Each arm of a small robot has two gears on one upright shaft. One is fixed to the upper arm; the other turns freely on the shaft and drives a crank. One design must serve both.
- Pinion: 18 teeth, module 1, 20°, 7 mm wide, 49 mm from the shaft.
- Shaft: 9.96 mm, steel.
- Upper arm and crank both lie flat against the gear and take three M3 cap screws on a 21 mm circle, heads on the gear's side.
- From that flat face there is 12.4 mm along the shaft to the next bearing. A 1 mm circlip must fit in it too, to hold the free gear.
- Torque at the gear reaches 4.2 N m, both ways, at under 8 rpm.
- There is no regular oiling.
- The robot takes four a year.

A centre distance of 49 mm at module 1 leaves 80 teeth against the pinion's 18, and an outside diameter of 82 mm.

Since one gear runs on the steel shaft without regular oil, I choose brass C360, which needs no separate bush. A hub lengthens the bore to 9.5 mm. Tooth and crank forces of about 200 N then press on 10 × 9.5 mm with 2 MPa. The hub also leaves 2.9 mm for the circlip and its play.

The toothed rim is only 4 mm thick. A peak tooth force of about 117 N gives some 70 MPa at the root. The hub is 15 mm across, so the 5.5 mm screw heads on the 21 mm circle just clear it.

The blank is turned and its bore reamed, then it is hobbed, and three 3.4 mm holes are drilled.

The model, in CadQuery:

```python
"""Disc."""

import math
import cadquery as cq

LEAD = 0.3  # lead-in on turned edges and seats
CLEAR = {2: 2.4, 2.5: 2.9, 3: 3.4, 4: 4.5, 5: 5.5}  # ISO 273 clearance holes
MODULE, PRESSURE_ANGLE, BACKLASH = 1, 20, 0.06
DISC_TEETH = 80
DISC_FACE = 4
DISC_HUB = 15
DISC_L = 9.5
DISC_BORE = 10
DISC_SCREW_R = 10.5


def polar(r, angle):
    return r * math.cos(math.radians(angle)), r * math.sin(math.radians(angle))


def gear_outline(teeth):
    """Involute teeth, the first one on +x."""
    pitch_r, pressure = MODULE * teeth / 2, math.radians(PRESSURE_ANGLE)
    base, root, tip = pitch_r * math.cos(pressure), pitch_r - 1.25 * MODULE, pitch_r + MODULE
    involute = lambda a: math.tan(a) - a
    half = lambda r: math.degrees((math.pi * MODULE / 2 - BACKLASH) / (2 * pitch_r) + involute(pressure) - involute(math.acos(base / r)))
    outline = cq.Workplane("XY").moveTo(*polar(root, half(root) - 360 / teeth))
    for k in range(teeth):
        middle = 360 * k / teeth
        outline = (
            outline.lineTo(*polar(root, middle - half(root)))
            .threePointArc(polar(pitch_r, middle - half(pitch_r)), polar(tip, middle - half(tip)))
            .lineTo(*polar(tip, middle + half(tip)))
            .threePointArc(polar(pitch_r, middle + half(pitch_r)), polar(root, middle + half(root)))
        )
    return outline.close()


hub = cq.Workplane("XY").circle(DISC_HUB / 2).extrude(DISC_L).faces(">Z").edges().chamfer(LEAD)

disc = (
    gear_outline(DISC_TEETH)
    .extrude(DISC_FACE)
    .union(hub)
    .faces(">Z")
    .workplane(origin=(0, 0, 0))
    .hole(DISC_BORE)
)
disc = (
    disc.edges("%CIRCLE")
    .filter(lambda e: abs(e.radius() - DISC_BORE / 2) < 1e-6)
    .chamfer(LEAD)
)
disc = (
    disc.faces(">Z")
    .workplane(origin=(0, 0, 0))
    .polarArray(DISC_SCREW_R, 0, 360, 3)
    .hole(CLEAR[3])
)

result = disc
```
